- Wet, misty air leaves a dicing saw's cutting chamber through an inner hose. This part joins that hose to the laboratory's exhaust hose at the back of the cabinet.
- Datum: rear face of the 1.5 mm steel plate that carries the part, in a 48.5 mm hole.
- Inner hose: fits 48.3 mm pipe and ends 29.5 mm ahead of the datum. Its clip lies 37.5 to 46.5 mm ahead.
- A band clip, 9 mm wide, sits round the part against the plate's rear face.
- The cabinet's rear face is 10.5 mm behind the datum. The laboratory's hose fits 48.3 mm pipe and needs 50 mm beyond that face.
- Loads: pushing on and pulling off the hoses by hand.
- Deionised water and silicon dust, at 20 to 25 °C.
- 150 a year.

Both hoses fit 48.3 mm pipe, so a straight piece of that pipe serves both without an adapter. I saw it from PVC, which wet air doesn't corrode, with a 4 mm wall and a 40.3 mm bore.

The length is 115 mm. Ahead of the plate's rear face are 54.5 mm: 25 mm of this lies in the inner hose, and its end passes the hose clip by 8 mm. Behind the face are 60.5 mm, so 50 mm stands out of the cabinet for the laboratory's hose.

The outside has no shoulder, so the pipe slides through the plate's hole with 0.1 mm to spare all round and is bonded there. Pushing on the exhaust hose drives the pipe forward. The band clip then bears on the plate and relieves the bond, as a shoulder would, but without turning the pipe from thicker stock.

The model, in build123d:

```python
"""Duct spigot. Z points rearward from the end in the inner hose; the plate's rear face, the datum, is at z = 54.5."""

from build123d import *

DUCT_D = 48.3
SPIGOT_WALL = 4


def outline(plane, corners):
    """A polygon; a corner's third number is its radius or, if negative, its chamfer."""
    with BuildSketch(plane) as sketch:
        Polygon(*[corner[:2] for corner in corners], align=None)
        for u, v, size in (corner for corner in corners if len(corner) > 2 and corner[2]):
            (fillet if size > 0 else chamfer)(sketch.vertices().sort_by_distance((u, v, 0))[0], abs(size))
    return sketch.sketch


def oblong(us, vs, radius=0):
    return [(us[0], vs[0], radius), (us[1], vs[0], radius), (us[1], vs[1], radius), (us[0], vs[1], radius)]


def turned(axis, profile, mode=Mode.ADD):
    """Revolves corners (radius, place along the axis) about Y or Z."""
    revolve(outline(Plane.XY if axis == "Y" else Plane.XZ, profile), Axis.Y if axis == "Y" else Axis.Z, mode=mode)


def sleeve(axis, bore, d, span, mode=Mode.ADD, edge=0):
    turned(axis, oblong((bore / 2, d / 2), span, -edge), mode)


with BuildPart() as part:
    sleeve("Z", DUCT_D - 2 * SPIGOT_WALL, DUCT_D, (0, 115))

result = part.part
```
